- Links a scrubbing deck to its lifting arms. The deck must roll at least 2° each way under it and then meet a firm stop.
- Datum: middle of the roll axis, on the deck plate's top.
- Roll tube: 20 mm outside, 118 mm long, fore and aft, its axis 16.5 mm up. It sits on the yoke.
- Deck lugs: 5 mm thick, 32 mm wide, standing up from the plate 60.2 to 65.2 mm ahead of and behind the datum.
- Arm plates: 100 mm long, centred 19 mm behind, inner faces 46 mm to each side, starting 11.5 mm up.
- Actuator fork: base 25 long and 34 wide, centred 90 mm behind, pulling up with 1,500 N at stall.
- Splashed with dirty water.
- 300 a year.

There are only 6.5 mm between the deck plate and the tube, and the yoke's floor has to fit in them. A 5 mm floor leaves a gap of 1.5 mm. The flat underside ends 36 mm from the middle, where the bends begin, so the deck rolls atan(1.5 / 36) = 2.4° before it touches.

The part is a folded channel in S235, 92 mm wide and 173 mm long, to which tube, fork and arm plates are welded. Its sides stand 30 mm high. They give the arm plates a lap to weld to, and they carry the bending.

The rear lug stands up through a window of 9.7 × 40 mm, which weakens the floor 31 mm from the fork. At stall the moment there is 1,500 N × 31 mm = 46.5 N m. A flat strip would see about 215 MPa; with the sides it is 22 MPa. The front end stops 1.2 mm short of the front lug, so no window is needed there.

CAD program (CadQuery, mm):

```python
"""Deck yoke. x points forward, y left and z up; the brief's datum lies at (315, 0, 90)."""

import cadquery as cq

SIDES = (-1, 1)  # rear, front
CHEEK_T = 5
BULKHEADS = (-129, 193, 620)
CLEVIS_PIN = 32
DECK_Z = 84
DECK_T = 6
DECK_TOP = DECK_Z + DECK_T
YOKE_HALF = 51
YOKE_FLOOR = DECK_TOP + 1.5
YOKE_LIP = 30
DECK_CLEVIS = (BULKHEADS[1] + CLEVIS_PIN, YOKE_FLOOR + CHEEK_T)
ROLL_X, ROLL_TUBE, ROLL_LUG_W = 315, (20, 118), 32


def channel(length, half, height, thickness):
    """A folded U along x that is open upward, by its outside sizes. The inside radius is one thickness."""
    inside = (
        cq.Workplane("XY", origin=(0, 0, thickness))
        .box(length, 2 * (half - thickness), height - thickness, centered=(False, True, False))
        .edges("|X and <Z")
        .fillet(thickness)
    )
    return (
        cq.Workplane("XY")
        .box(length, 2 * half, height, centered=(False, True, False))
        .edges("|X and <Z")
        .fillet(2 * thickness)
        .cut(inside)
    )


ROLL_GRIP = ROLL_TUBE[1] + 2.4 + 2 * CHEEK_T
ROLL_LUGS = [(ROLL_X + s * (ROLL_GRIP - CHEEK_T) / 2, 0) for s in SIDES]


def make_deck_yoke():
    rear, front = DECK_CLEVIS[0] - 24, ROLL_X + ROLL_TUBE[1] / 2
    yoke = channel(front - rear, YOKE_HALF - CHEEK_T, YOKE_LIP, CHEEK_T).translate((rear, 0, YOKE_FLOOR))

    slot_rear, slot_front = ROLL_LUGS[0][0] - 6, ROLL_X - ROLL_TUBE[1] / 2
    slot = (
        cq.Workplane("XY", origin=(slot_rear, 0, YOKE_FLOOR))
        .box(slot_front - slot_rear, ROLL_LUG_W + 8, CHEEK_T, centered=(False, True, False))
        .edges("|Z")
        .fillet(2)
    )
    return yoke.cut(slot)  # the rear lug stands through it


result = make_deck_yoke()
```
